The stator of a 220 V motor has 24 slots, and each needs insulation between its coil and the steel.

- Core: 100 mm long. Each slot starts 25.7 mm from the motor's axis, 4.2 mm wide there, and widens to a round bottom of 3.1 mm radius centred at 33.6 mm. Its mouth towards the axis is 2 mm wide.
- A separate wedge closes the mouth. Its legs lie inside this part and lap it by 3.5 mm.
- The coil runs straight for 4 mm beyond each end of the core, then bends.
- The part may take at most 15% of the slot's 57 mm².
- Varnish soaks the whole winding later; it runs at up to 155 °C.
- 48,000 a year.

Copper needs the room, so the insulation must be thin, tough and good for 155 °C. Aramid paper 0.25 mm thick does this. Following the slot's sides and bottom takes about 25 mm of paper, or 6.3 mm², 11% of the slot; 0.35 mm paper would already exceed the 15%.

The piece is a plain U, open towards the mouth, since the wedge closes that side and laps the legs. It is 108 mm long and so stands out 4 mm at each end, which keeps the wire off the core's sharp edge until it bends. One thickness and no cuffs mean a rectangular blank, die-cut and formed hot. Varnish fixes it, so it needs no holding features.

The model, in OpenSCAD:

```openscad
// Slot liner.

$fn = 96;

STACK_L = 100;
SLOTS = 24;
TOOTH = 2.5;
SLOT_FROM = 25.7;
SLOT_CENTRE = 33.6;
PAPER_T = 0.25;
END_TURN_GAP = 4;

SLOT_R = SLOT_CENTRE * sin(180 / SLOTS) - TOOTH / 2;
SLOT_L = STACK_L + 2 * END_TURN_GAP;

function slot_half_width(x, inset = 0) =
    x * tan(180 / SLOTS) - (TOOTH / 2 + inset) / cos(180 / SLOTS);

// A round-bottomed slot between two parallel teeth, from the radius start outward.
module slot_section(start, inset = 0) {
    half_width = slot_half_width(start, inset);
    hull() {
        polygon([[start, half_width], [start, -half_width], [SLOT_CENTRE, 0]]);
        translate([SLOT_CENTRE, 0]) circle(r = SLOT_R - inset);
    }
}

translate([0, 0, -END_TURN_GAP])
    linear_extrude(height = SLOT_L)
        difference() {
            slot_section(SLOT_FROM);
            slot_section(SLOT_FROM - 1, PAPER_T);
        }
```
